We need the members that tie the front and rear of a wheeled equipment cabinet together. They run between posts and long rails whose facing surfaces are 1,100 mm apart and 50 mm wide. The same part should serve at sill, mid-height, roof and under the floors: 14 per cabinet, 840 a year.

The worst place is under a hose reel's bearing. Its 240 x 70 mm pad sits at mid-length, with the long side along the member, and brings 3.5 kN: half the reel's weight plus the full pull of the hose. Elsewhere the members carry a tank near their ends, or a crawler's track along their length. The cabinet stands outdoors and gets wet.

One length for all 14 places means one saw stop and no sorting, so the worst place sizes them all. Taken as simply supported, 3.5 kN at mid-length gives 3.5 x 1.1 / 4 = 0.96 kN m. Square tube 50 x 50 x 3 mm has a section modulus of about 7.8 cm³, so the stress is near 123 MPa, about half the yield of S235.

The 50 mm size also matches the faces that it meets. The ends are sawn square at 1,100 mm and welded all round, which closes the tube against water, and the sides lie flush for floors and panels. There are no holes: pads and floors are welded on where they are needed. Paint follows after welding.

CAD program (build123d, mm):

```python
"""Cross rail."""

import math
from build123d import *

CUT = Mode.SUBTRACT
DEPTH = 1200
TUBE, TUBE_WALL, TUBE_R = 50, 3, 5
INNER_Y = DEPTH / 2 - TUBE


def sin(degrees):
    return math.sin(math.radians(degrees))


def cos(degrees):
    return math.cos(math.radians(degrees))


length = 2 * INNER_Y
size = TUBE
wall = TUBE_WALL
radius = TUBE_R
mitres = (0, 0)

with BuildPart() as part:
    with BuildSketch(Plane.XY.offset(-size)):
        if radius:
            RectangleRounded(size, size, radius)
            RectangleRounded(size - 2 * wall, size - 2 * wall, radius - wall, mode=CUT)
        else:
            Circle(size / 2)
            Circle(size / 2 - wall, mode=CUT)
    extrude(amount=length + 2 * size)
    split(bisect_by=Plane((0, 0, 0), z_dir=(-sin(mitres[0]), 0, cos(mitres[0]))), keep=Keep.TOP)
    split(bisect_by=Plane((0, 0, length), z_dir=(-sin(mitres[1]), 0, cos(mitres[1]))), keep=Keep.BOTTOM)

result = part.part
```
